- Job: the finger grip of a small scriber, stored in the foot of a pocket square. Its inner face is the stop, and the datum.
- Pin: steel, with a knurled butt 2.3 mm across and 5 mm long, then a 2.0 mm shank. Its end must sit 5.5 mm behind the datum, and it is to be held for good.
- Head: the knob stops on the edge of a 3.3 mm hole.
- Neighbours: a domed plug, 12.2 mm across and 2.4 mm high, centred 10.0 mm away. On the other side, a reference face lies 6.4 mm from the axis, and nothing may reach it.
- Use: pulled out against up to 10 N, then held like a short pencil, with oily fingers at times.
- Quantity: 100,000 a year.

All its features are round and on one axis, so it is turned from free-cutting steel bar, knurled and drilled in one chucking, then blackened.

The grip is 6 mm across and 6.5 mm long. Seen end-on, that leaves 0.9 mm to the plug and 3.4 mm to the reference face. A diamond knurl, 0.2 mm deep, holds oily fingers, and 0.4 mm chamfers take off the end corners.

A neck, 3.6 mm across and 1.5 mm long, holds the grip off the head, so a fingernail can get behind it. The neck is just wider than the 3.3 mm hole, so the stop is a ring only 0.15 mm wide. That is enough for a light push, not for a blow.

The hole is 2.2 mm, 0.1 mm under the pin's knurl, for a press fit. It is drilled 5.5 mm deep plus the drill's point, and leaves 1.8 mm of steel at the outer end.

The model, in FreeCAD:

```python
"""Scriber knob."""

from math import pi, radians, tan

import FreeCAD as App
import Part
from FreeCAD import Vector

DRILL_POINT = 118
KNOB_D, KNOB_L, KNOB_NECK_D, KNOB_NECK_L, KNOB_EDGE = 6.0, 6.5, 3.6, 1.5, 0.4
KNURL_STARTS, KNURL_ROWS, KNURL_LEAD, KNURL_DEEP, KNURL_TIP = 16, 9, 24.0, 0.2, 0.1
KNOB_HOLE, PIN_SEAT = 2.2, 5.5
KNURL_PITCH, KNURL_MIDDLE = KNURL_LEAD / KNURL_STARTS, -KNOB_NECK_L - KNOB_L / 2

ORIGIN, X, Z = Vector(0, 0, 0), Vector(1, 0, 0), Vector(0, 0, 1)


def point_length(d):
    return d / 2 / tan(radians(DRILL_POINT / 2))


def turned(points):
    """A solid of revolution about Z from (radius, z) points."""
    corners = [Vector(r, 0, z) for r, z in points]
    return Part.Face(Part.makePolygon(corners + corners[:1])).revolve(ORIGIN, Z, 360)


def drilled(d, deep):
    """A blind hole that rises from z = 0, to cut."""
    return turned([(0, 0), (d / 2, 0), (d / 2, deep), (0, deep + point_length(d))])


root = KNOB_D / 2 - KNURL_DEEP
sections = []
for radius, tall in (
    (root - KNURL_TIP, KNURL_PITCH - KNURL_TIP / 2),
    (KNOB_D / 2, KNURL_PITCH - KNURL_TIP - 2 * KNURL_DEEP),
):
    wide = tall * 2 * pi * radius / KNURL_LEAD
    sections.append(
        [
            Vector(radius, wide / 2, 0),
            Vector(radius, 0, tall / 2),
            Vector(radius, -wide / 2, 0),
            Vector(radius, 0, -tall / 2),
        ]
    )

# The flanks run on past the knob's diameter, which then rounds the tip.
inner, outer = sections
beyond = [a + (b - a) * 2 for a, b in zip(inner, outer)]
diamond = Part.makeLoft(
    [Part.makePolygon(points + points[:1]) for points in (inner, beyond)], True, True
)
# The seam of the cylinder is kept on the far side from the diamond.
barrel = Part.makeCylinder(KNOB_D / 2, 2 * KNURL_PITCH, Vector(0, 0, -KNURL_PITCH))
diamond = diamond.common(barrel.rotated(ORIGIN, Z, 180)).Solids[0]

knurl = [
    diamond.rotated(
        ORIGIN, Z, (row + 1) * 180 / KNURL_STARTS + start * 360 / KNURL_STARTS
    ).translated(
        Vector(0, 0, KNURL_MIDDLE + (row - KNURL_ROWS // 2) * KNURL_PITCH / 2)
    )
    for row in range(KNURL_ROWS)
    for start in range(KNURL_STARTS)
]

# Two 45 degree cones, base to base, that chamfer both ends of the knob.
end = KNOB_D / 2 - KNOB_EDGE
outline = turned(
    [
        (0, KNURL_MIDDLE - KNOB_L / 2),
        (end, KNURL_MIDDLE - KNOB_L / 2),
        (end + KNOB_L / 2, KNURL_MIDDLE),
        (end, KNURL_MIDDLE + KNOB_L / 2),
        (0, KNURL_MIDDLE + KNOB_L / 2),
    ]
)
neck = Part.makeCylinder(KNOB_NECK_D / 2, KNOB_NECK_L, Vector(0, 0, -KNOB_NECK_L))

knob = (
    Part.makeCylinder(root, KNOB_L, Vector(0, 0, KNURL_MIDDLE - KNOB_L / 2))
    .multiFuse(knurl)
    .common(outline)
    .fuse(neck)
    .cut(drilled(KNOB_HOLE, PIN_SEAT).rotated(ORIGIN, X, 180))
)

result = knob
Part.show(result)
```
